This wall closes the back of a helium compressor cabinet, the only side free for lines and air. Places are x/z in mm from the cabinet's middle and the floor, seen from the front.

- Cover: 446.96 inside, top at 413.48; M4 screws at z 41 and 384, 11.5 in from the wall's face.
- Rail: M5 studs, z 37, x 0, ±90, ±180.
- Ports, hexagon 28.6: gas 165/279, 84/279; water 74/123.4, 7/253.9. Each has two M5 screws 56 apart, level for gas, upright for water; it may lie 1.5 off and takes 50 N m. The screws hold a keeper inside the wall; it grips two flats of the hexagon, which can slide 1.5 either way across the screws' line.
- Valve bracket: M5, 62/237, 98/237.
- Electrics box, x −215 to −108, z 235 to 405: M4 studs −180/223, −96/375.
- Mains inlet 31.7×24.2: −178/275, M3 at ±21. Socket 20: −178/372. Fuses 12.5, one flat: −193/335, −163/335.
- Heat sink: M4, −97±44/305±50; resistor 29×49 at −130/305.
- M5 earth studs: −150/372, −70/335, 15/90.

Indoors; 400 yearly.

Gas, water, power and air all cross this sheet. I laser-cut it from 1.52 mm DC01, so all openings come from one set-up. The side and top edges are folded inward to 22 mm; the side ones take pressed-in nuts for the cover.

Each port has a 36.5 mm opening. Its hexagon measures 33 mm over the corners, so 1.75 mm stay free all round. The screw slots allow 3 mm of travel along the line that joins the two screws, and the keeper allows as much across it. A port thus finds its place, but a spanner pushes across the slots, with 50 / 0.056 = 0.9 kN at each screw, and cannot turn it.

For air there are two rows of twelve slots, 30 × 4 mm: one at z 85, one at z 370. Warm air leaves above and draws cool air in below. Six more slots vent the electrics box at its top.

A 32 × 54 mm window lets the resistor sit directly on the heat sink. Flats in the fuse holes stop the holders from turning. The wall is powder coated.

The model, in CadQuery:

```python
"""Rear wall."""

import math
import cadquery as cq

THIN = 1.52  # steel sheet
BEND_R = 1.5  # inside radius
THREE_EIGHTHS = 9.525
HALF = 12.7
CLEAR = {4: 4.5, 5: 5.5}
CLINCH = {3: 4.2, 4: 5.4}  # shank
RUBBER_FOOT_H = 15  # height
WIDTH, HEIGHT = 450, 400
FOOT_H = RUBBER_FOOT_H
TOP = FOOT_H + HEIGHT
INSIDE = WIDTH / 2 - THIN
COVER_SCREW_Y, COVER_SCREW_Z = 14, (41, 384)
FASCIA_Y = 2.5
FASCIA_GAP = 1
WALL_FLANGE, CORNER_NOTCH = 22, 4
VENT, VENT_PITCH = (30, 4), 12
REAR_VENTS = ((-110, 85, 12), (60, 370, 12))
BOX_OUTLETS = [(397, x, 2) for x in (-198, -163, -128)]
RAIL_STUD_X, RAIL_STUD_Z = (-180, -90, 0, 90, 180), 37
SIGHT_AT = (47, 86)
CUTOUT_PLAY = 0.2
CAPSULE_X = SIGHT_AT[0]
CAPSULE_Y = 130
COIL_PITCH, COIL_LEAD, COIL_Z, COIL_R, COIL_STEP, SEAM_GAP = 14.5, 30, 111, 86, 9.9, 0.03
COIL_NEST = math.sqrt(((THREE_EIGHTHS + HALF) / 2 + SEAM_GAP) ** 2 - COIL_STEP ** 2)  # a coil lies so much above the one that bears it
OIL_COIL_START = -90
WATER_COIL = dict(radius=COIL_R + COIL_STEP, start=90, turns=9, first_lead=17)
ELBOW_R = 10  # EN 1254-1 capillary fittings
ADSORBER_X = 165
BLOCK_X = 50
BLOCK_Z = 264
VALVE_PITCH = 34
HIGH_Z = 15
BRACKET_X = 30
BRACKET_BOLTS = 36
BRACKET_SCREW_DROP = 27
COUPLING_Z = BLOCK_Z + HIGH_Z
RETURN_X = BLOCK_X + VALVE_PITCH
PORT_TRAVEL = 3
PORT_OPENING = 36.5
PORT_SCREW_OFF = 28
BOX_RIGHT = -108
BOX_FLOOR = 235
TAB_HOLE = 12
BOX_STUDS = [(-180, BOX_FLOOR - TAB_HOLE), (BOX_RIGHT + TAB_HOLE, 375)]
SINK_AT = (-97, 305)
FIN_PITCH = 11
SINK_HOLES = (8 * FIN_PITCH, 100)
RESISTOR_OFF = 3 * FIN_PITCH
RESISTOR_AT = (SINK_AT[0] - RESISTOR_OFF, SINK_AT[1])
RESISTOR_WINDOW = (32, 54)
BOND_X = -150
BOND_Z = (268, 372)
COVER_BOND, BASE_BOND = (-70, 355, 335), (15, 345, 90)  # straps from the rear wall: x, y on the cover or base, z on the wall
MAINS_AT = (-178, 275)
MAINS_CUTOUT = (32, 24.5)
MAINS_SCREWS = 42
HEAD_SOCKET_AT, HEAD_SOCKET_D = (-178, 372), 20
FUSES_AT, FUSE_D, FUSE_FLAT = [(-193, 335), (-163, 335)], 12.5, 5.5  # the flat keeps the holder from turning


def corners(size):
    return [(x * size[0] / 2, y * size[1] / 2) for x in (-1, 1) for y in (-1, 1)]


def coil_place(coil):
    rise = COIL_PITCH * (coil["start"] - OIL_COIL_START) / 360 + COIL_NEST * (coil["radius"] - COIL_R) / COIL_STEP
    return cq.Location((CAPSULE_X, CAPSULE_Y, COIL_Z + rise), (0, 0, 1), coil["start"])


def coil_bottom(coil):
    return (coil_place(coil) * cq.Location((coil["radius"], -coil["first_lead"] - ELBOW_R, 0))).toTuple()[0]


def coil_top(coil):
    """The end of the coil after its whole turns."""
    return (coil_place(coil) * cq.Location((coil["radius"], COIL_LEAD + ELBOW_R, COIL_PITCH * coil["turns"]))).toTuple()[0]


COUPLINGS = [(x, COUPLING_Z) for x in (ADSORBER_X, RETURN_X)]  # supply, return
WATER_ENDS = [coil_bottom(WATER_COIL), coil_top(WATER_COIL)]  # inlet, outlet
WATER_PORTS = [(end[0], end[2]) for end in WATER_ENDS]
REAR_PORTS = COUPLINGS + WATER_PORTS
BRACKET_SCREWS = [(BLOCK_X + BRACKET_X + x * BRACKET_BOLTS / 2, BLOCK_Z - BRACKET_SCREW_DROP) for x in (-1, 1)]
MAINS_SCREWS_AT = [(MAINS_AT[0] + x * MAINS_SCREWS / 2, MAINS_AT[1]) for x in (-1, 1)]
SINK_SCREWS_AT = [(SINK_AT[0] + x, SINK_AT[1] + z) for x, z in corners(SINK_HOLES)]


def block(width, y0, y1, z1, edges, r):
    """A block from the flange ends up to z1, with rounded edges."""
    return (
        cq.Workplane("XY")
        .box(width, y1 - y0, WALL_FLANGE + z1, centered=(True, False, False))
        .edges(edges)
        .fillet(r)
        .translate((0, y0, -WALL_FLANGE))
    )


def end_wall(screw_depth):
    """A wall with its outer face on z = 0 and y as the height; side and top flanges carry the cover."""
    top, bottom = TOP - THIN, FOOT_H + FASCIA_GAP
    side_top = TOP - THIN - CORNER_NOTCH
    top_width = 2 * (INSIDE - CORNER_NOTCH)
    side_bends, top_bend = "|Y and >Z", "|X and >Y and >Z"
    sides = block(2 * INSIDE, bottom, side_top, 0, side_bends, BEND_R + THIN).cut(
        block(2 * (INSIDE - THIN), bottom, side_top, -THIN, side_bends, BEND_R)
    )
    upper = block(top_width, bottom, top, 0, top_bend, BEND_R + THIN).cut(
        block(top_width, bottom, top - THIN, -THIN, top_bend, BEND_R)
    )
    cover_screws = (
        cq.Workplane("YZ", origin=(-INSIDE, 0, 0))
        .pushPoints([(z, -screw_depth) for z in COVER_SCREW_Z])
        .circle(CLINCH[4] / 2)
        .extrude(2 * INSIDE)
    )
    return (
        sides.union(upper)
        .cut(cover_screws)
        .pushPoints([(x, RAIL_STUD_Z) for x in RAIL_STUD_X])
        .circle(CLEAR[5] / 2)
        .cutBlind(-THIN)
    )


def fuse_section(play=0.0):
    r, flat = (FUSE_D + play) / 2, FUSE_FLAT + play / 2
    return cq.Sketch().circle(r).push([(-flat - r, 0)]).rect(2 * r, 2 * r, mode="s")


def window(size):
    return cq.Sketch().rect(*size).vertices().fillet(2)


def from_behind(places):
    return [(-x, z) for x, z in places]


def vent_row(count):
    return [(i - (count - 1) / 2) * VENT_PITCH for i in range(count)]


wall = end_wall(COVER_SCREW_Y - FASCIA_Y)

# ports, with slots for their screws
wall = (
    wall.pushPoints(from_behind(REAR_PORTS))
    .circle(PORT_OPENING / 2)
    .cutBlind(-THIN)
    .pushPoints(from_behind([(x + side * PORT_SCREW_OFF, z) for x, z in COUPLINGS for side in (-1, 1)]))
    .slot2D(PORT_TRAVEL + CLEAR[5], CLEAR[5])
    .cutBlind(-THIN)
    .pushPoints(from_behind([(x, z + side * PORT_SCREW_OFF) for x, z in WATER_PORTS for side in (-1, 1)]))
    .slot2D(PORT_TRAVEL + CLEAR[5], CLEAR[5], 90)
    .cutBlind(-THIN)
)

# round holes
for d, places in (
    (CLEAR[5], BRACKET_SCREWS),
    (4, BOX_STUDS),
    (5, [(BOND_X, BOND_Z[1]), COVER_BOND[::2], BASE_BOND[::2]]),
    (HEAD_SOCKET_D + CUTOUT_PLAY, [HEAD_SOCKET_AT]),
    (CLINCH[3], MAINS_SCREWS_AT),
    (CLEAR[4], SINK_SCREWS_AT),
):
    wall = wall.pushPoints(from_behind(places)).circle(d / 2).cutBlind(-THIN)

# fuses, mains inlet and resistor
for section, places in (
    (fuse_section(CUTOUT_PLAY), FUSES_AT),
    (window(MAINS_CUTOUT), [MAINS_AT]),
    (window(RESISTOR_WINDOW), [RESISTOR_AT]),
):
    wall = wall.pushPoints(from_behind(places)).placeSketch(section).cutBlind(-THIN)

# vents
wall = (
    wall.pushPoints([(-x + dx, y) for x, y, count in REAR_VENTS for dx in vent_row(count)])
    .slot2D(*VENT, 90)
    .cutBlind(-THIN)
    .pushPoints([(-x, y + dy) for y, x, count in BOX_OUTLETS for dy in vent_row(count)])
    .slot2D(*VENT)
    .cutBlind(-THIN)
)

result = wall
```
